Operators drop a loaded tray onto a fixture many times a shift. Two tapered pins catch the tray and give it its exact place, but on their tapers it can still shift by up to 1 mm. Small blocks round the tray's edge should hold it closer than that on its way down. Please design the block.

Datum: the fixture plate's top and the tray's edge when it is seated. The tray is phenolic laminate, 20 mm thick, with straight edges. The pins stand 11.5 mm high and 228 mm apart. The blocks on the tray's short sides reach up to 214 mm from the line through both pins. For each block the plate, 10 mm thick, has two M3 threads, 26 mm apart, on a line 6.15 mm outside the tray's edge. The plate ends 13 mm outside that edge.

The block must never fight the pins for position. It gets knocks of up to 100 N from the tray. We fit ten to a machine, 1,000 a year.

The block guides and the pins locate, so it must come close to the tray without touching it once seated. It is 12 mm wide, centred on the screw line, which leaves 0.15 mm to the tray and stays inside the plate's edge. The screw holes are 3.4 mm. Their 0.2 mm of play lets the fitter set that gap before tightening.

I mill it from black acetal. It slides on phenolic without scoring it and takes knocks without chipping.

It is 40 mm long, so two screws 26 mm apart can hold it square. It is 11 mm high, just under the pins, so they catch the tray first. A 2 mm bevel round the top then leads the tray in, even a twisted one: with the gap, it catches an edge up to 2.15 mm out. At the blocks' height each pin leaves 0.95 mm of play, so twist alone puts the edge 0.95 x 214 / 114 = 1.8 mm out at the furthest blocks, and twist with some shift 2.0 mm. A 1 mm bevel would catch only 1.15 mm, and a twisted tray would land on the blocks' flat tops. The 2 mm bevel still leaves 1 mm beside the screw heads' recesses. The upright corners have a 3 mm radius.

The screw heads sink 3.5 mm, below the surface, so the tray can't catch on them.

The part in CadQuery (millimetres):

```python
"""Locator. The origin is on the plate's top, midway between the screws, 6.15 mm outside the tray's edge."""

import cadquery as cq

BOTH = (-1, 1)
CLEAR = {3: 3.4, 4: 4.5, 5: 5.5, 6: 6.6, 8: 9}
SINK = {3: 6, 4: 8, 5: 9.5, 6: 11}
LOCATOR_SIZE = (40, 12, 11)
LOCATOR_SCREWS = [(s * 13, 0) for s in BOTH]
LOCATOR_SINK = 3.5
LOCATOR_BEVEL = 2

locator = (
    cq.Workplane("XY")
    .box(*LOCATOR_SIZE, centered=(True, True, False))
    .edges("|Z")
    .fillet(3)
    .faces(">Z")
    .edges()
    .chamfer(LOCATOR_BEVEL)  # leads the tray in
)
locator = (
    locator.faces(">Z")
    .workplane(origin=(0, 0, LOCATOR_SIZE[2]))
    .pushPoints(LOCATOR_SCREWS)
    .cboreHole(CLEAR[3], SINK[3], LOCATOR_SINK)
)

result = locator
```
